Middle gear of a small wheel drive: it takes the motion from one pinion and hands it on to the output wheel.

It turns on a fixed 2.5 mm steel pin. Datum: the top of the boss round that pin, z along it. The driving pinion has module 0.6, 12 teeth, shift +0.3, stands 16.8 mm away and fills z -0.5 to 3.7. The output wheel has module 0.8, 46 teeth, shift -0.3, stands 23.2 mm away and fills z 4.2 to 8.8. The case's lid is at z 9.2. Both mates are acetal. The ratios are 44:12 and 46:12.

The output wheel gives 0.25 N m at 82 rpm, and 0.8 N m for moments when the wheel jams. The gears are greased once, for life. Each robot has two, so 400,000 a year.

The ratios and centres call for a 44-tooth wheel of module 0.6 and a 12-tooth pinion of module 0.8. I make them as one piece, so no joint between them has to carry the torque. It is moulded in PA6, since unlike plastics wear each other less than acetal on acetal.

The pinion is shifted by +0.3, which thickens the roots of its few teeth. The wheel is shifted by -0.3 to suit its mate.

The wheel is 3.5 mm wide and clears the output wheel by 0.5 mm. The pinion covers the output wheel's full 4.6 mm. Tooth force is 0.25 N m/18.4 mm = 13.6 N, and with a form factor of about 0.3 the root sees 13.6/(4.6 × 0.8 × 0.3) = 12 MPa. A jam gives about 39 MPa, which the teeth should bear only briefly.

The 2.65 mm bore runs freely on the pin.

CAD program (FreeCAD, mm):

```python
"""Second gear. Here z = 0 is the wheel's face toward the boss; it runs 0.2 mm above the boss's top, so add 0.2 to get the brief's z."""

import math
import FreeCAD as App
import Part
from FreeCAD import Vector

wheel_stages, SHIFT = [(0.5, 12, 48), (0.6, 12, 44), (0.8, 12, 46)], 0.3
gear_pin_d = 2.5


def polar(r, angle):
    return Vector(r * math.cos(math.radians(angle)), r * math.sin(math.radians(angle)), 0)


def teeth(module, count, shift=0, gap=False):
    """20 degree involute teeth with backlash; a tooth, or a gap, lies on the x axis."""
    angle, pitch = math.radians(20), module * count / 2
    base, tip, root = pitch * math.cos(angle), pitch + module * (1 + shift), pitch - module * (1.25 - shift)
    involute = lambda a: math.tan(a) - a
    half = lambda r: math.degrees((math.pi / 2 + 2 * shift * math.tan(angle) - 0.09) / count + involute(angle) - involute(math.acos(min(base / r, 1))))
    foot, step, edges = base if base > root + 0.05 else root, 360 / count, []
    middle = (foot + tip) / 2
    for k in range(count):
        at = (k + gap / 2) * step
        if foot > root:
            edges.append(Part.LineSegment(polar(root, at - half(foot)), polar(foot, at - half(foot))))
        edges.append(Part.Arc(*(polar(r, at - half(r)) for r in (foot, middle, tip))))
        edges.append(Part.LineSegment(polar(tip, at - half(tip)), polar(tip, at + half(tip))))
        edges.append(Part.Arc(*(polar(r, at + half(r)) for r in (tip, middle, foot))))
        if foot > root:
            edges.append(Part.LineSegment(polar(foot, at + half(foot)), polar(root, at + half(foot))))
        edges.append(Part.LineSegment(polar(root, at + half(foot)), polar(root, at + step - half(foot))))
    return Part.Face(Part.Wire([e.toShape() for e in edges]))


def plate(face, z0, z1):
    return face.translated(Vector(0, 0, z0)).extrude(Vector(0, 0, z1 - z0))


def turned(*profile):
    """The (r, z) profile revolved about z."""
    points = [Vector(r, 0, z) for r, z in profile]
    face = Part.Face(Part.makePolygon(points + points[:1]))
    return face.revolve(Vector(0, 0, 0), Vector(0, 0, 1), 360)


def pilot(x, y, d, z0, z1):
    """A hole from z0 to z1 with a lead-in at its mouth."""
    way = math.copysign(0.3, z1 - z0)
    hole = turned((0, z0), (d / 2 + 0.3, z0), (d / 2, z0 + way), (d / 2, z1), (0, z1))
    return hole.translated(Vector(x, y, 0))


wheel = wheel_stages[1]
pinion = wheel_stages[2]
wheel_w = 3.5
length = 8.7

gear = plate(teeth(wheel[0], wheel[2], -SHIFT, gap=True), 0, wheel_w)
gear = gear.fuse(plate(teeth(pinion[0], pinion[1], SHIFT), wheel_w, length))
gear = gear.cut(pilot(0, 0, gear_pin_d + 0.15, 0, length + 1))

result = gear
Part.show(result)
```
